Design the key that stops a square saddle from rolling on its round stainless rail, and that also clamps it in place. The rail is a tube 22 mm across with a 3 mm wall, and has a keyway 5 mm wide, whose floor lies 9.5 mm from the rail's axis. The saddle has a radial bore of 12 mm that meets the keyway squarely. A steel plate closes this bore 20 mm from the rail's axis, and an M6 set screw through the plate presses on the key along the bore's axis. With the screw slack, the key slides along 700 mm of keyway by hand. It must pass on 4.2 N m of roll without scoring the rail's ground surface. The place is dry and dusty. Each machine has two, so 24 are made a year.

Sliding on stainless steel without scoring it calls for a softer partner, so the key is phosphor bronze. It is turned to 11.97 mm for the 12 mm bore, and its nose is then milled.

The nose is 4.96 mm wide, which leaves 0.04 mm in the keyway. It is 1.8 mm high in a keyway 1.5 mm deep. The end of the nose therefore meets the floor first, and the shoulders stand about 0.6 mm clear of the round slideway. The clamp's whole force goes into the keyway, where a mark does no harm. Only 1.5 mm of wall lies under the floor, so the screw is tightened to 1 N m at most, lest it dent the tube. That still presses with some 0.8 kN, and at a friction of 0.1 on both sides of the rail it holds about 160 N lengthwise.

At about 10 mm from the axis, 4.2 N m make some 420 N on the flank. With roughly 13 mm² in contact, that is 32 MPa.

There are 10.5 mm between floor and plate. The key is 10.2 mm long, so it has 0.3 mm of play when the screw is slack but can't leave the keyway.

CAD program (FreeCAD, mm):

```python
"""Saddle key. Its nose keeps the saddle from rolling, and its plate keeps it in. The clamp screw presses it on the keyway's floor, so that the slideway isn't marked.
The origin is at the nose's end, 9.5 mm from the rail's axis when clamped; z points away from the rail, and y along the keyway."""

import FreeCAD as App
import Part
from FreeCAD import Vector

TUBE_D = 22
SADDLE = 40
KEY_D = 12
KEY_PLAY = 0.3
KEY_WIDTH = 5
KEYWAY_DEPTH = 1.5
KEY_LENGTH = (SADDLE - TUBE_D) / 2 + KEYWAY_DEPTH - KEY_PLAY

p = Part.makeCylinder((KEY_D - 0.03) / 2, KEY_LENGTH)
p = p.makeChamfer(0.3, [e for e in p.Edges if isinstance(e.Curve, Part.Circle)])

nose = KEY_WIDTH - 0.04
for x in (-nose / 2 - KEY_D, nose / 2):
    p = p.cut(Part.makeBox(KEY_D, KEY_D, KEYWAY_DEPTH + 0.3, Vector(x, -KEY_D / 2, 0)))

result = p
Part.show(result)
```
